Closes the rear of an air cylinder and stops its piston there. z = 0 is the plane where the retaining ring bears on the cover; z points into the cylinder.

- Body: 34 bore, with a shoulder at z = 4.6; its mounting face is at z = -3, and nothing may pass it
- Ring DIN 472-34, z = -1.5 to 0; lugs 5.4 wide, squeezed inward to fit
- O-ring in the body's wall, z = 1 to 3; the cover is pushed in through it
- Bumper 25 x 18 x 2.5 with a bead 26.2 x 0.7; its face stands at z = 5.5
- Piston screw: head 13 across, reaching z = 1.5 at rest and 0.5 with the bumper squashed flat
- 2.5 kN at a hard stop, millions of times; 1.5 MPa proof
- 10,000 a year

The screw head sets the shape. It comes down to z = 0.5, so the cover has a 15 mm well with its floor at z = 0.3. In a flat disc only 0.3 mm would remain there. A boss on the outside, 19 across and 2.5 high, makes it 2.8 mm and ends 0.5 mm short of the mounting face.

The disc is 33.9 across and 4.5 thick. Under the bumper's pocket 3 mm remains. Every stop bends the cover at the foot of the boss, so that corner has R2. The blend ends 5.5 mm from the bore's wall, just enough for the ring's 5.4 mm lugs.

The rim has a 30 degree lead, so it enters the O-ring without cutting it. An undercut in the pocket holds the bumper's bead. The cover is turned from 6061-T6 and anodised.

The part in FreeCAD (millimetres):

```python
"""Head cover."""

from math import radians, tan

import FreeCAD as App
import Part
from FreeCAD import Vector

EDGE = 0.3  # edge break
SEAL_RAMP = 30  # degrees, the rim's lead into the O-ring
RAMP_L = 0.9
RAMP_RISE = RAMP_L * tan(radians(SEAL_RAMP))
REAR_RING = (34, 1.5, 35.7, 3.3, 5.4, 2.5, 7)  # DIN 472
COVER_SEAT = REAR_RING[0]
COVER_D, COVER_T = COVER_SEAT - 0.1, 4.5
COVER_BOSS_D, COVER_BOSS_H = 19, 2.5
COVER_ROOT_R = 2  # every stop bends the cover here; the blend runs out inside the lugs of the squeezed ring
COVER_WELL_D, COVER_WELL_DEPTH = 15, 4.2  # clears the piston bolt with the bumper squashed flat
BUMPER_OD = 25
BUMPER_T = 2.5
BUMPER_PROUD = 1
BEAD_D, BEAD_T = 26.2, 0.7  # snaps into the undercut of its pocket
POCKET_D, POCKET_DEPTH = BUMPER_OD + 0.2, BUMPER_T - BUMPER_PROUD
UNDERCUT_D, UNDERCUT_W = BEAD_D + 0.2, BEAD_T + 0.2


def half_section(*points):
    """A closed outline of (radius, z), to revolve about z."""
    corners = [Vector(r, 0, z) for r, z in points]
    return Part.Face(Part.makePolygon(corners + corners[:1]))


def circle_at(piece, radius, z):
    """The round edge of a turned piece at that radius and height."""
    circles = [e for e in piece.Edges if isinstance(e.Curve, Part.Circle)]
    return min(circles, key=lambda e: abs(e.Curve.Radius - radius) + abs(e.Curve.Center.z - z))


rim, boss, pocket, well = COVER_D / 2, COVER_BOSS_D / 2, POCKET_D / 2, COVER_WELL_D / 2
cover = half_section((0, -COVER_BOSS_H), (boss - EDGE, -COVER_BOSS_H), (boss, EDGE - COVER_BOSS_H), (boss, 0), (rim, 0),
                     (rim, COVER_T - RAMP_L), (rim - RAMP_RISE, COVER_T), (0, COVER_T)).revolve(
    Vector(0, 0, 0), Vector(0, 0, 1), 360)
cover = cover.makeFillet(COVER_ROOT_R, [circle_at(cover, boss, 0)])

# well, undercut and pocket with its broken edge, turned in one piece
floor = COVER_T - POCKET_DEPTH
undercut = UNDERCUT_D / 2
recess = half_section((0, COVER_T - COVER_WELL_DEPTH), (well, COVER_T - COVER_WELL_DEPTH), (well, floor),
                      (undercut, floor), (undercut, floor + UNDERCUT_W), (pocket, floor + UNDERCUT_W),
                      (pocket, COVER_T - EDGE), (pocket + EDGE, COVER_T), (0, COVER_T)).revolve(
    Vector(0, 0, 0), Vector(0, 0, 1), 360)
cover = cover.cut(recess)

result = cover
Part.show(result)
```
